When the robot drives onto its dock, two sprung contacts press against its underside. This part is what they touch, and it leads the current inside.

Measured from the floor below the wheel axle, x forward:
- dock contact: lands at x 123, 46 mm to the side, on a surface 10 mm above the floor
- support: a plastic pedestal, 18 mm square and centred there, with its face 10.5 mm up
- fastening: a 2.2 mm screw at x 106, on a plastic face 19 mm up; a wire is soldered on beside it

The current is 1.25 A at 20.5 V. Contacts wipe across it several times a day, and the floor is dusty and sometimes damp from mopping. The robot parks only roughly, so make the target generous. 30,000 a year.

Contact face and screw lie at different heights, so the part is a Z bent from one strip, stamped at this volume. It needs no joint between the face and the wire.

Brass C260 conducts, bends well and solders. Bare, it would tarnish under the dock's contacts, so it gets 5 µm of nickel.

The strip is 0.5 mm thick, exactly the step from the pedestal's face at 10.5 mm to the contact surface at 10. The dock's push therefore goes straight into the pedestal and doesn't bend the metal. At 16 mm wide, and about 18 long to its end at x 131, the face allows several millimetres of poor parking each way.

The leg stands at x 113, just behind the pedestal, and an ear runs back to x 102 with a 2.4 mm hole for the screw. Both bends have an inside radius of 0.5 mm, equal to the thickness. The section of 8 mm² is ample for 1.25 A.

The part in FreeCAD (millimetres):

```python
"""Charging pad. The origin lies on the screw's axis, at the plastic face 19 mm above the floor; x forward, z up."""

from math import cos, radians, sin

import FreeCAD as App
import Part
from FreeCAD import Vector

FLOOR = 19
COVER_Z = 10
SMALL_CLEAR = 2.4
PAD_W = 16
PAD_T = 0.5
PAD_R = 0.5
PAD_SCREW_X = 106
PAD_LEG_X = 113
PAD_TIP_X = 131
PAD_EAR_X = 102


def polar(r, angle, centre):
    return centre + Vector(r * cos(radians(angle)), 0, r * sin(radians(angle)))


def arc(r, start, end, centre):
    points = [polar(r, angle, centre) for angle in (start, (start + end) / 2, end)]
    return Part.Arc(*points).toShape()


def line(x0, z0, x1, z1):
    return Part.LineSegment(Vector(x0, -PAD_W / 2, z0), Vector(x1, -PAD_W / 2, z1)).toShape()


ear_x = PAD_EAR_X - PAD_SCREW_X
leg_x = PAD_LEG_X - PAD_SCREW_X
tip_x = PAD_TIP_X - PAD_SCREW_X
pad_z = COVER_Z - FLOOR
outer_r = PAD_R + PAD_T

# Centres of the upper and lower bends
upper = Vector(leg_x - outer_r, -PAD_W / 2, -outer_r)
lower = Vector(leg_x + PAD_R, -PAD_W / 2, pad_z + outer_r)

# Side view of the strip: along the underside to the tip, and back along the top
profile = Part.Wire([
    line(ear_x, -PAD_T, upper.x, -PAD_T),
    arc(PAD_R, 90, 0, upper),
    line(leg_x - PAD_T, upper.z, leg_x - PAD_T, lower.z),
    arc(outer_r, 180, 270, lower),
    line(lower.x, pad_z, tip_x, pad_z),
    line(tip_x, pad_z, tip_x, pad_z + PAD_T),
    line(tip_x, pad_z + PAD_T, lower.x, pad_z + PAD_T),
    arc(PAD_R, 270, 180, lower),
    line(leg_x, lower.z, leg_x, upper.z),
    arc(outer_r, 0, 90, upper),
    line(upper.x, 0, ear_x, 0),
    line(ear_x, 0, ear_x, -PAD_T),
])
strip = Part.Face(profile).extrude(Vector(0, PAD_W, 0))

# Screw hole
hole = Part.makeCylinder(SMALL_CLEAR / 2, 3 * PAD_T, Vector(0, 0, -2 * PAD_T))

result = strip.cut(hole)
Part.show(result)
```
